The rear of a robot's arm drive has to be closed by a part that also carries the rotor's two ball bearings, 5 x 11 x 5 mm, and the driver board, 53 mm across and 1.6 mm thick, with a 17.5 mm hole in its middle and two M2 screws on a 24 mm circle, and sheds that board's heat. From the housing's rear face, which is 68 mm across with a 58.05 mm bore, widened to 59.6 mm over its first 1.35 mm for an O-ring of 1 mm cord, and four M2.5 threads on a 63.4 mm circle, the bearings sit side by side from 2.8 to 12.8 mm forward inside a rotor of 33 mm bore, whose web starts at 13.8 mm; the arm's cover leaves 9.5 mm behind the face. A cable plug 28 mm wide enters from one side, roads are dusty, and 400 are needed a year.

Carrying the bearings on the cap lets the whole motor end be built on the bench and pushed in as one. The cap is turned from 7075, which takes the board's heat, then milled and anodised black.

A 16.5 mm tube reaches forward inside the rotor, so the two bearings cost no length. It ends 1 mm short of the rotor's web. Both seats are bored in one pass at 10.985 mm.

A 58.02 mm spigot, 2.7 mm long, centres the cap in the housing and squeezes the O-ring. Behind the brim the cap narrows to 58 mm, so the four screw heads sit outside its dome. The board rests on two posts, over a floor 1.5 mm thick, with room for a thermal pad. The posts' M2 threads run out through the cap's back, so the board's screws are set in thread lock, which keeps the dust out. A side notch takes the plug. The cap stands 8.5 mm behind the housing, 1 mm clear of the cover.

CAD program (CadQuery, mm):

```python
"""Small rear cap black. z runs forward, with 0 at the drive's output face; the housing's rear face is at z = -33.5."""

import math
import cadquery as cq

GAP = 0.5
PLAY = 0.03
BOND = 0.05
LEAD_IN = 0.5
BOARD = 1.6
SPIGOT = 2.7
CAP_BRIM = 4

od, dome, stator, tube = 68, 58, 58, 16.5
cap, floor = 8.5, 1.5
rotor_bearing = (5, 11, 5)
rotor_seat = rotor_bearing[1] - 0.015  # N7
stator_seat = stator + BOND
board_od = 53
window = (28, 18)
cap_hole, cap_circle, cap_count = 2.9, 63.4, 4
board_m, board_circle = 2, 24

# Levels
end = -33.5
back = end - cap
brim = end - CAP_BRIM
nose = end + SPIGOT
journal = -20.7
shelf_top = end - 0.1 - BOARD
room = board_od / 2 + GAP

# Dome, brim and spigot
body = (
    cq.Workplane("XY", origin=(0, 0, back))
    .circle(dome / 2)
    .extrude(brim - back)
    .faces("<Z")
    .edges()
    .chamfer(1)
)
flange = (
    cq.Workplane("XY", origin=(0, 0, brim))
    .circle(od / 2)
    .extrude(CAP_BRIM)
    .edges("%CIRCLE")
    .chamfer(LEAD_IN)
)
spigot = (
    cq.Workplane("XY", origin=(0, 0, end))
    .circle((stator_seat - PLAY) / 2)
    .extrude(SPIGOT)
    .faces(">Z")
    .edges()
    .chamfer(0.3)
)
body = body.union(flange).union(spigot)

# Room for the board
body = body.cut(
    cq.Workplane("XY", origin=(0, 0, shelf_top)).circle(room).extrude(nose - shelf_top)
)

# Room below the board, round a shelf that carries the tube and the board's screws
y = board_circle / 2
lobe = board_m + 0.8
hub = tube / 2 + 0.3
lean = math.acos((hub - lobe) / y)
nx, ny = math.sin(lean), math.cos(lean)
below = (
    cq.Workplane("XY", origin=(0, 0, back + floor))
    .circle(room)
    .moveTo(hub * nx, hub * ny)
    .lineTo(lobe * nx, y + lobe * ny)
    .threePointArc((0, y + lobe), (-lobe * nx, y + lobe * ny))
    .lineTo(-hub * nx, hub * ny)
    .threePointArc((-hub, 0), (-hub * nx, -hub * ny))
    .lineTo(-lobe * nx, -y - lobe * ny)
    .threePointArc((0, -y - lobe), (lobe * nx, -y - lobe * ny))
    .lineTo(hub * nx, -hub * ny)
    .threePointArc((hub, 0), (hub * nx, hub * ny))
    .close()
    .extrude(shelf_top - back - floor)
)
body = body.cut(below)

# Tube with the seat of the rotor's bearings
bearing_tube = (
    cq.Workplane("XY", origin=(0, 0, shelf_top))
    .circle(tube / 2)
    .extrude(journal - shelf_top)
    .faces(">Z")
    .workplane()
    .cboreHole(rotor_bearing[1] - 2, rotor_seat, 2 * rotor_bearing[2], 2 * rotor_bearing[2] + 2)
    .faces(">Z")
    .edges(cq.selectors.RadiusNthSelector(0))
    .chamfer(0.3)
)
body = body.union(bearing_tube)

# Notch
wide, start = window
notch = (
    cq.Workplane("XY", origin=(start, 0, back))
    .box(od - start, wide, shelf_top - back, centered=(False, True, False))
    .edges("|Z")
    .fillet(3.5)
)
body = body.cut(notch)

# Holes for the cap's screws and the board's screws
cap_holes = (
    cq.Workplane("XY", origin=(0, 0, brim))
    .polarArray(cap_circle / 2, 180 / cap_count, 360, cap_count)
    .circle(cap_hole / 2)
    .extrude(CAP_BRIM)
)
board_holes = (
    cq.Workplane("XY", origin=(0, 0, back))
    .pushPoints([(0, y), (0, -y)])
    .circle(board_m / 2)
    .extrude(shelf_top - back)
)

result = body.cut(cap_holes).cut(board_holes)
```
